One of two equal blades of a drone propeller that turns anticlockwise, seen from above. The blade swings by hand on a 5 mm bolt, 19 mm from the shaft, and folds 90° either way. Between washer and spring the hub leaves it 6 mm of height. Two 6 mm posts stand 12 mm inward of the bolt and 7 mm to each side, and should stop the folded blade. The two blades together must lift 26 N at 3,950 rpm and 52 N at 5,600 rpm. The next shaft, with an equal propeller, is 544 mm away. Blades meet rain, grit and careless hands; 1,200 of this hand are needed a year.

The tip is 254 mm from the shaft, which leaves 36 mm to the next propeller. At 1,200 a year the twisted shape belongs in a mould. PA6-GF30 is stiff and tough, and the trailing edge is 0.7 mm, as thin as the mould will fill.

The blade weighs about 24 g, with its centre some 100 mm from the shaft. At 5,600 rpm it pulls with 0.024 x 586² x 0.10 = 824 N. The root is 18 mm wide and 6 mm thick with a 5.2 mm hole; 77 mm² remain beside the hole, at 11 MPa. Its half-width of 9 mm also meets the posts' outer faces exactly at 90°.

Seen from above, the blade is widest, 48.5 mm, at 62 mm from the bolt. The angle falls from 22° near the root to 9.5° at the tip, for a pitch of about 230 mm. The blade rises 3° outward, so that the pull of spinning roughly balances the lift's bending at the root.

CAD program (CadQuery, mm):

```python
"""Blade CCW."""

import math
import cadquery as cq

PROP_D = 508
PIVOT_X = 19
PIVOT_D = 5
CONING = 3  # the blades rise toward their tips
ROOT_W = 18
ROOT_T = 6
ROOT_L = 11
BLADE_ROWS = [
    (ROOT_L, ROOT_W / 2, -ROOT_W / 2, ROOT_T, ROOT_T, 0, 0),
    (18, 9, -9.5, 5.6, 3.6, 6, 0.1),
    (29, 11, -14, 4.7, 1.5, 15, 0.4),
    (44, 15, -24, 3.9, 0.7, 22, 1.1),
    (62, 17.5, -31, 3.4, 0.7, 21, 1.6),
    (88, 16, -28.5, 3, 0.7, 17, 1.6),
    (120, 13.5, -24, 2.6, 0.7, 13.5, 1.4),
    (154, 11, -19.5, 2.3, 0.7, 11.5, 1.2),
    (186, 8.5, -15, 2, 0.7, 10.5, 0.9),
    (212, 6, -11.5, 1.7, 0.7, 10, 0.7),
    (227, 4, -9, 1.4, 0.7, 9.5, 0.4),
    (PROP_D / 2 - PIVOT_X, 0.5, -6.5, 1.1, 0.7, 9.5, 0.2),
]
NOSE_SHARE, CHORD_SHARES = 0.04, (0.1, 0.18, 0.3, 0.5, 0.7, 0.9, 1)


def blade_point(row, turn, share, side=0):
    """A point of one section, at a share of its chord from the leading edge: on the upper face (1), the mean line or the lower face (-1)."""
    x, lead, trail, thick, edge, angle, camber = row
    y = lead + (trail - lead) * share
    foil = 2.969 * abs(share) ** 0.5 - 1.26 * share - 3.516 * share**2 + 2.843 * share**3 - 1.036 * share**4
    depth = thick if x == ROOT_L else (thick - 0.3 * edge) * foil + edge * share
    rise = (x - ROOT_L) * math.tan(math.radians(CONING))
    return cq.Vector(x, turn * y, rise + y * math.tan(math.radians(angle)) + 4 * camber * share * (1 - share) + side * depth / 2)


def blade_section(row, turn):
    """The nose is a parabola, which the faces leave without a corner. At the shank it is flat."""
    nose = 0 if row[0] == ROOT_L else NOSE_SHARE
    upper, lower = ([blade_point(row, turn, share, side) for share in (nose, *CHORD_SHARES)] for side in (1, -1))
    apex = blade_point(row, turn, 0) * 2 - blade_point(row, turn, nose)
    upper_start, lower_start = (line[0] - apex if nose else line[1] - line[0] for line in (upper, lower))
    return cq.Wire.assembleEdges([
        cq.Edge.makeSpline(upper, tangents=[upper_start, upper[-1] - upper[-2]]),
        cq.Edge.makeLine(upper[-1], lower[-1]),
        cq.Edge.makeSpline(lower[::-1], tangents=[lower[-2] - lower[-1], lower_start * -1]),
        cq.Edge.makeBezier([lower[0], apex, upper[0]]),
    ])


turn = 1

sections = [blade_section(row, turn) for row in BLADE_ROWS]
root = (
    cq.Workplane("XY", origin=(0, 0, -ROOT_T / 2))
    .moveTo(0, ROOT_W / 2)
    .threePointArc((-ROOT_W / 2, 0), (0, -ROOT_W / 2))
    .lineTo(ROOT_L, -ROOT_W / 2)
    .lineTo(ROOT_L, ROOT_W / 2)
    .close()
    .moveTo(0, 0)
    .circle(PIVOT_D / 2 + 0.1)
    .extrude(ROOT_T)
)

result = root.union(cq.Workplane(obj=cq.Solid.makeLoft(sections)))
```
